Near each ball wheel, three frame struts meet and must steady the wheel's shaft. This part joins them. Distances run from the ball's centre along the shaft towards the core; the ball's radius is 35 mm.

A 6801 bearing (12 x 21 x 5 mm) lies from 43.5 to 48.5 mm. On its ball side a 14 mm shaft collar turns; on its core side, a circlip 18.1 mm across. Neither may rub, and the bearing must be held both ways.

The struts' bolts have 5 mm shoulders and lie 56.5 mm from the ball's centre, 19 mm off the shaft, 120° apart and square to it. Each strut is 20 x 11 mm, leans 35.26° to the shaft, and has a fork with a 13 mm gap. It must drop in from outside when both its ends are already standing.

The edge may reach 29 mm from the shaft before it comes too near the floor. In a fall the bearing brings about 300 N across the shaft, or 200 N along it. Eight a year.

The bearing must be held both ways, but it can enter from one side only. So the plate has a lip on the ball side that touches just the outer ring, and a printed collar on the core side that is staked over the ring with a hot tool. The staked opening is 19 mm, which clears the circlip. Sheared at the ring's edge, the 1.2 mm rim sees 200 / (π x 21 x 1.2) = 2.5 MPa.

The plate is 52 mm across and 5 mm thick. Each strut gets two 4 mm lugs, 12.8 mm over their faces, so the fork has 0.1 mm a side. Sloping cuts beside the lugs let the strut drop in from outside.

It is a solid PLA print, outer face on the bed and lugs upward. The model shows the rim as staked, and a bearing can't enter that. So print it with a straight collar instead: 21.3 mm inside with a 0.5 mm lead-in, 25 mm outside, and standing 1.9 mm past the bearing, which gives the staked rim its volume. Light crush ribs in the seat grip the bearing's thin ring without pinching it.

The model, in build123d:

```python
"""Vertex plate. With its rim staked over the bearing, which takes the wheel's thrust into the frame.
The plate's inner face lies on z = 0, with the core toward -z and the ball's centre at z = 47.
STRUT_BOLT_AT, PLATE_AT and SHAFT_BEARING_AT run from the core's centre, which is 219 mm from the ball's."""

import math
from build123d import *

STRUT_BOLT_AT = 162.5
PLATE_AT = 172
CRUSH_RIBS, CRUSH_RIB_D = 12, 2
LIGHT_CRUSH = 0.1
SNUG, PUSH = 0.2, 0.3  # play on diameter in a printed hole that locates, and in one that only guides
SIDE_PLAY = 0.1  # each side of a pair of lugs
LEAD_IN = 0.5
PLATE_D, PLATE_T = 52, 5
PLATE_LUG_D, PLATE_LUG_T = 12.4, 4
PLATE_LIP, PLATE_RELIEF_D, PLATE_RELIEF = 1.1, 18, 0.4  # the lip bears on the outer ring only
RIM_D, RIM_FOOT_D, RIM_T, RIM_OPENING = 25, 29, 1.2, 19  # staked over the shaft bearing's outer ring
STRUT_BOLT_R = 19
STRUT_W, STRUT_H = 20, 11
FORK_GAP = 13
STRUT_PIN_D = 5
STRUT_HOLE_D = STRUT_PIN_D + SNUG
SHAFT_BEARING = (12, 14.9, 21, 5)  # 6801, in the vertex plate
BEARING_EDGE = 0.3  # chamfer of the rings
HUB_COLLAR_D = 14
HALF_ANGLE = math.asin(1 / math.sqrt(3))  # of a strut to the shaft
SHAFT_BEARING_AT = PLATE_AT + PLATE_T - PLATE_LIP - PLATE_RELIEF - SHAFT_BEARING[3]
SHAFT_SEAT_D = SHAFT_BEARING[2] + PUSH
UP = (Align.CENTER, Align.CENTER, Align.MIN)
DOWN = (Align.CENTER, Align.CENTER, Align.MAX)


def pair(profile, span, thickness, bore, at):
    """Two lugs of one profile (drawn in XZ), span over their outer faces, bored in line at (x, z). Their edges and the mouths of their holes lead in."""
    with BuildPart() as lugs:
        with BuildSketch(Plane.XZ.offset(-span / 2), Plane.XZ.offset(span / 2 - thickness)):
            add(profile)
            with Locations(at):
                Circle(bore / 2, mode=Mode.SUBTRACT)
        extrude(amount=thickness)
        chamfer(lugs.faces().filter_by(Plane.XZ).edges(), LEAD_IN)
    return lugs.part


def crush_ribs(tips_d, start, end):
    """They stand in the wall of a printed bearing seat, and lead in at both ends."""
    with BuildPart() as ribs:
        with Locations((0, 0, start)), PolarLocations((tips_d + CRUSH_RIB_D) / 2, CRUSH_RIBS, 180 / CRUSH_RIBS):
            Cylinder(CRUSH_RIB_D / 2, end - start, align=UP)
        chamfer(ribs.edges().filter_by(GeomType.CIRCLE), BEARING_EDGE)
    return ribs.part


def hanging_lug(x, z, d, root):
    """Profile of a lug that is round about (x, z) and runs straight up to root."""
    with BuildSketch() as profile:
        with Locations((x, z)):
            Circle(d / 2)
            Rectangle(d, root - z, align=(Align.CENTER, Align.MIN))
    return profile.sketch


rim = [(RIM_OPENING / 2, 0), (RIM_OPENING / 2, -RIM_T), (RIM_D / 2, -RIM_T), (RIM_D / 2, 0)]

bolt = (STRUT_BOLT_R, STRUT_BOLT_AT - PLATE_AT)
span = FORK_GAP - 2 * SIDE_PLAY
lugs = pair(hanging_lug(*bolt, PLATE_LUG_D, 0), span, PLATE_LUG_T, STRUT_HOLE_D, bolt)
with BuildPart() as roots:  # square, where the lugs' chamfers would leave a notch
    with Locations((STRUT_BOLT_R, 0, 0)), GridLocations(0, span - PLATE_LUG_T, 1, 2):
        Box(PLATE_LUG_D, PLATE_LUG_T, LEAD_IN, align=DOWN)
with BuildPart() as ramps:  # beside the lugs, so that a strut drops in from outside between two vertices that already stand
    with BuildSketch(Plane.XZ.offset(span / 2), Plane.XZ.offset(-(STRUT_W + 2 * PUSH) / 2)), Locations(Location(bolt, math.degrees(HALF_ANGLE))):
        Rectangle(PLATE_D, STRUT_H + PUSH, align=(Align.MIN, Align.CENTER))
    extrude(amount=(STRUT_W + 2 * PUSH - span) / 2)
mouth = SHAFT_BEARING_AT - PLATE_AT
with BuildPart() as plate:
    Cylinder(PLATE_D / 2, PLATE_T, align=UP)
    chamfer(plate.faces().sort_by(Axis.Z)[-1].edges(), LEAD_IN)
    Cone(RIM_D / 2, RIM_FOOT_D / 2, -mouth, align=DOWN)
    with Locations((0, 0, mouth)):  # seat for a 6801 bearing
        Cylinder(SHAFT_SEAT_D / 2, SHAFT_BEARING[3], align=UP, mode=Mode.SUBTRACT)
        Cylinder(PLATE_RELIEF_D / 2, SHAFT_BEARING[3] + PLATE_RELIEF, align=UP, mode=Mode.SUBTRACT)
        add(crush_ribs(SHAFT_BEARING[2] - LIGHT_CRUSH, BEARING_EDGE, SHAFT_BEARING[3] - BEARING_EDGE))
    Hole(HUB_COLLAR_D / 2 + LEAD_IN)
    with BuildSketch(Plane.XZ), Locations((0, mouth)):
        Polygon(*rim, align=None)
    revolve(axis=Axis.Z)
    with PolarLocations(0, 3):
        add(ramps.part, mode=Mode.SUBTRACT)
        add(lugs)
        add(roots.part)

result = plate.part
```
